Two arms swing a sweeper's laden bin, 140 kg, out of its tail and up through 120 degrees. From the arm's pivot, with the bin stowed, the bin's pivot is 266 mm ahead and 900 mm below, the lift cylinder's pin 116 mm ahead and 174 below, and the tip cylinder's pin, used on the left only, 37 mm ahead and 390 below; two 40 mm square tubes that join the arms are centred 74 mm behind, 218 and 322 below. Both pivots take turned bosses 44 mm across, both cylinder pins are 20 mm in bushes of 23 mm outside diameter, and each cylinder pushes up to 10 kN, the tip cylinder on a crank 130 mm from the bin's pivot. The arms work outdoors, 300 a year.

All these points lie in one plane, so the arm is one flat S355 plate, laser cut, with its bush seats reamed. Being flat, the same part serves left and right; the right one simply doesn't use its tip lug.

The cylinder pins set the thickness. At 20 mm a bush carries 10 kN / (20 × 20) = 25 MPa, and 10 mm would double that.

The blade is 80 mm wide at the top and 68 mm at the bin. With the arm level, half the bin gives 70 × 9.81 × 0.74 = 510 N m at the lift lug, or 24 MPa. The tip cylinder, at full push on its 130 mm crank, adds up to 1.3 kN m, about 61 MPa. Lugs of 24 mm radius stand out for both cylinders.

A horn 156 mm tall reaches back over the ends of both tubes, with 6 mm above and below them for the welds.

The model, in FreeCAD:

```python
"""Lift arm, drawn with the bin stowed, where it stands in the sweeper: x runs rearward from the nose, z up from the road.

The arm's pivot is at LIFT_AT, and the plate lies between y = 0 and y = ARM_T."""

import math
import FreeCAD as App
import Part
from FreeCAD import Vector

TUBE = 40
LIFT_AT = (2056, 1440)
TIP_AT = (1790, 540)
ARM_T = 20
ARM_R = (40, 34)
LUG_R = 24
RAM_SEAT = 23
BOSS_D = 44
RAM_LUG = (200, 62)
TIP_LUG = (385, -75)
GATE_X = 2150
GATE_TUBE_Z = (1118, 1222)
RIGHT = Vector(0, 1, 0)


def outline(points):
    """A polygon; a third number rounds that corner."""
    corners = at_side(points, 0)
    edges, ends = [], []
    for i, p in enumerate(points):
        corner = corners[i]
        if len(p) > 2 and p[2]:
            back = (corners[i - 1] - corner).normalize()
            ahead = (corners[(i + 1) % len(corners)] - corner).normalize()
            half = back.getAngle(ahead) / 2
            reach = p[2] / math.tan(half)
            start, end = corner + back * reach, corner + ahead * reach
            middle = corner + (back + ahead).normalize() * (p[2] / math.sin(half) - p[2])
            ends.append((start, end, Part.Arc(start, middle, end).toShape()))
        else:
            ends.append((corner, corner, None))
    for i, (start, end, arc) in enumerate(ends):
        if arc:
            edges.append(arc)
        edges.append(Part.LineSegment(end, ends[(i + 1) % len(ends)][0]).toShape())
    return Part.Face(Part.Wire(edges))


def holes(d, spots, way, depth):
    """Round holes that run from these spots along way."""
    return [Part.makeCylinder(d / 2, depth, spot, way) for spot in spots]


def at_side(points, y):
    return [Vector(p[0], y, p[1]) for p in points]


ARM_WAY, ARM_LENGTH = (Vector(*TIP_AT) - Vector(*LIFT_AT)).normalize(), math.dist(TIP_AT, LIFT_AT)
ARM_FRONT = [(RAM_LUG[0] + LUG_R, ARM_R[0]), (ARM_LENGTH + ARM_R[1], ARM_R[1])]  # the ends of its leading edge


def on_arm(down, ahead):
    """A point (x, z) so far down the lift arm from its pivot, and so far ahead of it."""
    spot = Vector(*LIFT_AT) + ARM_WAY * down + Vector(ARM_WAY.y, -ARM_WAY.x) * ahead
    return spot.x, spot.y


(top, foot), (ram, ram_out), (tip, tip_out) = ARM_R, RAM_LUG, TIP_LUG
horn = (GATE_TUBE_Z[0] - TUBE / 2 - 6, GATE_TUBE_Z[1] + TUBE / 2 + 6)
behind = lambda z: (on_arm(0, -top)[0] + (z - on_arm(0, -top)[1]) * ARM_WAY.x / ARM_WAY.y, z)
arm = outline([
    (*on_arm(-top, top), top - 0.5),
    (*on_arm(ram - LUG_R, top), 6),
    (*on_arm(ram - LUG_R, ram_out + LUG_R), LUG_R - 0.5),
    (*on_arm(ram + LUG_R, ram_out + LUG_R), LUG_R - 0.5),
    (*on_arm(*ARM_FRONT[0]), 6),
    (*on_arm(*ARM_FRONT[1]), foot - 0.5),
    (*on_arm(ARM_LENGTH + foot, -foot), foot - 0.5),
    (*on_arm(tip + LUG_R, -top), 6),
    (*on_arm(tip + LUG_R, tip_out - LUG_R), LUG_R - 0.5),
    (GATE_X - 90, horn[0], 20),
    (GATE_X, horn[0]),
    (GATE_X, horn[1]),
    (*behind(horn[1]), 20),
    (*on_arm(-top, -top), top - 0.5),
]).extrude(RIGHT * ARM_T)
arm = arm.cut(holes(BOSS_D + 0.4, at_side([LIFT_AT, TIP_AT], 0), RIGHT, ARM_T))
arm = arm.cut(holes(RAM_SEAT, at_side([on_arm(*RAM_LUG), on_arm(*TIP_LUG)], 0), RIGHT, ARM_T))

result = arm
Part.show(result)
```
